Packs of this sheet, 11 mm long, sit in pairs on either side of a ring magnet (69 x 38.2 mm) and form the toothed rotor of a stepper motor that makes 200 steps a turn with two phases. The two packs of a pair must have their teeth half a pitch apart, and each passes 3 N m to a 38.06 mm stainless shaft with a keyway 5 mm wide whose floor lies 16.2 mm from the axis. Outside turns nothing: a fixed 72 mm bore with teeth 1.9 mm wide at 7.2° pitch surrounds the rotor, which can run 0.11 mm off centre. The motor works from -20 to 50 °C, and 630,000 sheets are needed a year.

Two hundred steps with two phases ask for 50 teeth. I make them 1.9 mm wide, like the fixed ones, and 2 mm deep, on a 71.75 mm rim. That leaves a gap of 0.125 mm, just above the 0.11 mm of running error.

The half-pitch offset needs no second die. The key tab lies 1.8° off a tooth, so a pack laid face down comes out 3.6° on. One hole of 6.5 mm among the 5 mm ones shows which way a pack lies.

The sheet is 0.5 mm M400-50A, stamped, with three half-sheared pegs that lock a pack together. The 38 mm bore is a press fit on the shaft, which carries the torque. The tab is 4.9 mm wide and sets the teeth within 0.3°. Its tip stops 0.3 mm short of the keyway's floor. The rim is ground on the finished rotor.

The part in build123d (millimetres):

```python
"""Rotor lamination."""

from math import cos, radians, sin
from build123d import *

SHEET = 0.5
LOCK_D, LOCK_H = 3, 0.25  # half-sheared pegs; the end sheet of a pack has holes in their place
STATOR_BORE = 72
TEETH, TOOTH_W, TOOTH_DEPTH, AIR_GAP = 50, 1.9, 2, 0.125
TOOTH_PITCH = 360 / TEETH
GAP_W = round(radians(TOOTH_PITCH) * STATOR_BORE / 2 - TOOTH_W, 2)
ROTOR_D = STATOR_BORE - 2 * AIR_GAP
CORE_BORE = 38
TAB_W, TAB_TIP, TAB_R = 4.9, 16.5, 0.3  # punched with the bore, it sets a core's teeth within 0.3 degrees, which costs 3.5% of the torque at worst
LIGHT_HOLES, LIGHT_CIRCLE, LIGHT_D, ROTOR_LOCKS = 6, 53, 5, 3
MARK_D = 6.5  # the large hole lies to the right in a north core and to the left in a south one
ON_BASE = (Align.CENTER, Align.CENTER, Align.MIN)


def polar(r, angle):
    return (r * cos(radians(angle)), r * sin(radians(angle)))


ROTOR_LOCKS_AT = [polar(LIGHT_CIRCLE / 2, 360 / ROTOR_LOCKS * (k + 0.5)) for k in range(ROTOR_LOCKS)]
MARK_AT = polar(LIGHT_CIRCLE / 2, 90)


def rotor_outline():
    """The tab lies a quarter of a pitch off a tooth, so a core laid face down is half a pitch on."""
    with BuildSketch() as outline:
        Circle(ROTOR_D / 2)
        Circle(CORE_BORE / 2, mode=Mode.SUBTRACT)
        with Locations((TAB_TIP, 0)):
            RectangleRounded(5, TAB_W, TAB_R, align=(Align.MIN, Align.CENTER))
        with PolarLocations(ROTOR_D / 2 + TOOTH_DEPTH / 2, TEETH, TOOTH_PITCH / 4):
            SlotOverall(3 * TOOTH_DEPTH, GAP_W, mode=Mode.SUBTRACT)
        with PolarLocations(LIGHT_CIRCLE / 2, LIGHT_HOLES, 180 / LIGHT_HOLES):
            Circle(LIGHT_D / 2, mode=Mode.SUBTRACT)
        with Locations(MARK_AT):
            Circle(MARK_D / 2, mode=Mode.SUBTRACT)
    return outline.sketch


outline = rotor_outline()
locks = ROTOR_LOCKS_AT
end = False

with BuildPart() as sheet:
    extrude(outline, amount=SHEET)
    with Locations(locks):
        Cylinder(LOCK_D / 2, SHEET if end else LOCK_H, align=ON_BASE, mode=Mode.SUBTRACT)
        if not end:
            with Locations((0, 0, SHEET)):
                Cylinder(LOCK_D / 2, LOCK_H, align=ON_BASE)

result = sheet.part
```
